We need a mount for the left end of an 18 kg changeover switch, on a cabinet's flat steel plate. Measure x from the middle of the first pole, y from the switch's middle, depth from the plate.

- The switch's flat back lies at depth 48, starts at x = −43 and is 126 mm high. Two M5 tie rods come out of it at x = −36.5, y = ±52, and are anchored here.
- From depth 73 forward the switch is 168 mm high. Stay behind that.
- M8 socket cap screws enter the plate at x = −30.5, y = ±90. They are fitted from the front with a long 6 mm key.
- Nothing may stand left of x = −44.
- The plate earths the mount.
- A 250 N cable pull and half the weight draw the upper rod forward with (250 × 165 + 90 × 77) / 104 = 463 N.

Dry indoor air; 3,000 a year.

The bracket must hold the switch 48 mm off the plate and leave its screws open to a key from the front. It is laser cut from 2.5 mm S355MC, folded and powder coated, which needs no tool of its own at 3,000 a year. Powder under the foot would insulate it from the plate that earths it, so the foot's back is masked and lies bare on the plate. The sheet is bought pickled, as mill scale would insulate it too.

Foot and flange both point left from the web, so this U stays behind the switch. The flange is 120 mm high and ends well short of the screws at ±90. The rod pulls 14 mm from the web and 8 mm from the flange's end. At 45° its pull spreads over 14 + 8 = 22 mm of the bend, so the stress is 463 × 14 / (22 × 2.5² / 6) = 283 MPa, twice the 140 MPa at which the softest DC01 yields. A flange of DC01 could bend for good, so the bracket is of S355MC, which yields at 355 MPa, 1.25 times the stress.

The web runs on to the foot's ends. Beside the outer screws it is still 25 mm deep and stiffens the foot. Gaps beside the flange reach 7 mm down, past the bend, so it folds without tearing. The 9.5 mm slots open sideways and forgive errors in the plate's drilling. The lower one has a 5 mm hook; two more slots lie near the middle.

The part in build123d (millimetres):

```python
"""Left bracket, of pickled S355MC. Powder coated except on the foot's back, which earths it."""

from math import radians, sin, tan
from build123d import *

CLEAR = {3: 3.2, 4: 4.5, 5: 5.5, 6: 6.6}  # ISO 273 clearance holes
PLATE = 2.5  # brackets and frame plates
DECK_LEFT = -43
REAR = 48  # depth of the switch's flat back
SHELL_HALF = 63
ROD_X = (-36.5, 238.5)
ROD_Y = 52
RODS = [(x, s * ROD_Y) for x in ROD_X for s in (1, -1)]
FLANGE_HALF = 60
BRACKET_HALF, SLOT, SLOT_Y = 112, 9.5, 90  # open slots for M8 socket cap screws ISO 4762, turned with a long 6 mm key
LEFT_FOOT, LEFT_WEB, LEFT_SLOT, MIDDLE_SLOTS, SLOT_HOOK = -41, -21, -30.5, (-8, -23.5), 5
LEFT_HORN = [(BRACKET_HALF, 9), (81, 31), (80, 70)]  # the web's edge: Y and depth
FLANGE_RELIEF = 7
RIGHT_DROP = 11  # lengthens the blank downward for another bracket; here the web's outline trims it off


def outline(corners, plane=Plane.XY):
    """A sketch through corners (x, y), or (x, y, radius) where they are rounded."""
    if sum(a[0] * b[1] - b[0] * a[1] for a, b in zip(corners, corners[1:] + corners[:1])) < 0:
        corners = corners[::-1]
    turns = []
    for before, corner, after in zip(corners[-1:] + corners, corners, corners[1:] + corners[:1]):
        point, radius = Vector(corner[:2]), sum(corner[2:])
        back, on = (Vector(before[:2]) - point).normalized(), (Vector(after[:2]) - point).normalized()
        half = radians(back.get_angle(on)) / 2
        crown = point + (back + on).normalized() * (radius / sin(half) - radius) if radius else point
        turns.append([point + back * radius / tan(half), crown, point + on * radius / tan(half)] if radius else [point])
    edges = []
    for turn, following in zip(turns, turns[1:] + turns[:1]):
        if len(turn) > 1:
            edges.append(Edge.make_three_point_arc(*turn))
        if (following[0] - turn[-1]).length > 1e-6:
            edges.append(Edge.make_line(turn[-1], following[0]))
    with BuildSketch(plane) as sketch:
        add(Face(Wire(edges)))
    return sketch.sketch


def oblong(x0, x1, y0, y1, radius=0):
    return [(x0, y0, radius), (x1, y0, radius), (x1, y1, radius), (x0, y1, radius)]


def flipped(corners, sx=1, sy=-1):
    return [(sx * c[0], sy * c[1], *c[2:]) for c in reversed(corners)]


def folded(path, thickness, radius=None):
    """The section of sheet whose middle follows a path with square bends."""
    ways = [(Vector(b) - Vector(a)).normalized() for a, b in zip(path, path[1:])]
    sides = {1: [], -1: []}
    for k, point in enumerate(path):
        near = ways[max(k - 1, 0):k + 1]
        turn = near[0].cross(near[-1]).Z
        for side, corners in sides.items():
            corner = Vector(point) + sum((Vector(-w.Y, w.X) for w in near), Vector()) * side * thickness / 2
            bend = (radius or thickness) + (thickness if turn * side < 0 else 0)
            corners.append((corner.X, corner.Y, bend if turn else 0))
    return sides[1] + sides[-1][::-1]


def prism(corners, start, end, plane=Plane.XY, mode=Mode.ADD):
    extrude(outline(corners, plane.offset(start)), amount=end - start, dir=plane.z_dir, mode=mode)


def cut(corners, start, end, plane=Plane.XY):
    prism(corners, start, end, plane, Mode.SUBTRACT)


def boss(diameter, start, end, spots=((0, 0),), plane=Plane.XY, draft=0, mode=Mode.ADD):
    """Round bodies along the plane's normal, which narrow from start to end by the draft."""
    length = abs(end - start)
    places = [plane.location * Pos(x, y, (start + end) / 2) * Rot(180 * (end < start), 0, 0) for x, y in spots]
    with Locations(*places):
        if draft:
            Cone(diameter / 2, diameter / 2 - length * tan(radians(draft)), length, mode=mode)
        else:
            Cylinder(diameter / 2, length, mode=mode)


def bore(diameter, start, end, spots=((0, 0),), plane=Plane.XY, draft=0):
    boss(diameter, start, end, spots, plane, draft, Mode.SUBTRACT)


def bracket(foot, web, flange, depth, half, side_view):
    """A foot on the mounting face, a web with the outline side_view (Y, Z), and a flange at the given depth."""
    root = [(foot, PLATE / 2), (web, PLATE / 2)]
    prism(folded([*root, (web, max(c[1] for c in side_view))], PLATE), -BRACKET_HALF, BRACKET_HALF + RIGHT_DROP, Plane.XZ)
    prism(side_view, web - 30, web + 30, Plane.YZ, Mode.INTERSECT)
    prism(folded([*root, (web, depth - PLATE / 2), (flange, depth - PLATE / 2)], PLATE), -half, half, Plane.XZ)


def open_slots(x, edge, ys):
    bore(SLOT, 0, PLATE, [(x, y) for y in ys])
    for y in ys:
        cut(oblong(x, edge, y - SLOT / 2, y + SLOT / 2), 0, PLATE)


inner, hook = SHELL_HALF + 0.5, SLOT_HOOK - SLOT_Y
horn = [(BRACKET_HALF, 0), *[(*corner, 2) for corner in LEFT_HORN], (inner, LEFT_HORN[-1][1], 2), (inner, REAR - FLANGE_RELIEF, 1)]
with BuildPart() as part:
    bracket(LEFT_FOOT, LEFT_WEB, DECK_LEFT, REAR, FLANGE_HALF, horn + flipped(horn, -1, 1))
    open_slots(LEFT_SLOT, LEFT_FOOT, (SLOT_Y, *MIDDLE_SLOTS, -SLOT_Y))
    cut(oblong(LEFT_SLOT - SLOT / 2, LEFT_SLOT + SLOT / 2, -SLOT_Y, hook), 0, PLATE)  # the lower slot hooks over its bolt
    bore(SLOT, 0, PLATE, [(LEFT_SLOT, hook)])
    bore(CLEAR[5], REAR - PLATE, REAR, RODS[:2])

result = part.part
```
